Joins a drone's rotor motor to the end of its arm. 400 a year, four in each aircraft. Datum: the motor's axis at the height of the arm's axis; u outward along the arm, z up, mm.
- Arm: tube 20 across, ending at u-38.
- Motor: base at z-3, four M3 screws from below on a 25 circle at 45°, clear centre 12 across. Its turning bell is 57 across and starts 4.5 above the base.
- Motor lead, 5.5 across, leaves the arm 4.5 to one side and 3.5 below the axis, and must reach the windings under the bell.
- A landing strut's shoe is held against the underside at z-13 by two M3 screws from above, at u-61 and u-46, passing through the arm.
- Loads: 32 N thrust, 0.75 N m torque, 34 N along the strut.
- Rain; as light as practical.

Thrust, torque and strut all meet here, and the motor's seat must stay square to the arm, so I mill one block of 6061 and anodise it. The arm goes 30 mm into a 20.1 mm socket and is bonded there; the two M3 screws pass through block and tube, and stop the arm from turning. At 26 mm wide the block keeps nearly 3 mm beside the socket.

Outside u = -32 mm the top is cut down to the motor's seat, which leaves 3.5 mm to the bell. A 38 mm pocket from below thins the seat to 4 mm; it saves weight and lets short screws reach the motor.

The lead has a 6 mm port from the socket to u = -21 mm. It breaks through the seat's surface as a groove, so the lead lies sunk below the turning bell. At assembly a bead of sealant round the lead closes the port, or rain would run into the arm. Fillets of 9 mm blend the round seat into the block.

The model, in CadQuery:

```python
"""Motor mount."""

import cadquery as cq

CLEAR = {3: 3.4, 4: 4.5, 5: 5.5, 6: 6.6, 8: 9}  # ISO 273 medium
REACH = 332
ARM_D = 20
ARM_END = 294
ROTOR_SCREW_R = 12.5
FRAME_Z = 13
MOUNT_D, MOUNT_W, MOUNT_FROM, MOUNT_STEP, MOUNT_SEAT, MOUNT_POCKET, MOUNT_BOLTS = 54, 26, -68, -32, -3, (38, 6), (-61, -46)
PORT_D = 6
PORT_YZ = (4.5, -3.5)
PORT_END = -21

MOUNT_BORE, MOUNT_CENTRE = ARM_D + 0.1, 12

base = cq.Workplane("XY", origin=(0, 0, -FRAME_Z))
end = cq.Workplane("YZ", origin=(MOUNT_FROM, 0, 0))

arm = (
    base.center(MOUNT_FROM / 2, 0)
    .rect(-MOUNT_FROM, MOUNT_W)
    .extrude(2 * FRAME_Z)
    .edges("|Z")
    .fillet(2)
)
mount = (
    base.circle(MOUNT_D / 2)
    .extrude(2 * FRAME_Z)
    .union(arm)
    .edges("|Z")
    .edges(cq.selectors.BoxSelector((-30, -MOUNT_D, -FRAME_Z), (-10, MOUNT_D, FRAME_Z)))
    .fillet(9)
)

step = cq.Workplane("XY", origin=(MOUNT_STEP, 0, MOUNT_SEAT)).box(
    2 * MOUNT_D, 2 * MOUNT_D, 2 * FRAME_Z, centered=(False, True, False)
)
pocket_d, pocket_depth = MOUNT_POCKET
mount = (
    mount.cut(step)
    .cut(base.circle(pocket_d / 2).extrude(pocket_depth))
    .cut(end.circle(MOUNT_BORE / 2).extrude(ARM_END - REACH - MOUNT_FROM))
    .cut(end.center(*PORT_YZ).circle(PORT_D / 2).extrude(PORT_END - MOUNT_FROM))
    .cut(base.polarArray(ROTOR_SCREW_R, 45, 360, 4).circle(CLEAR[3] / 2).extrude(2 * FRAME_Z))
    .cut(base.pushPoints([(u, 0) for u in MOUNT_BOLTS]).circle(CLEAR[3] / 2).extrude(2 * FRAME_Z))
    .cut(base.circle(MOUNT_CENTRE / 2).extrude(2 * FRAME_Z))
)

result = mount
```
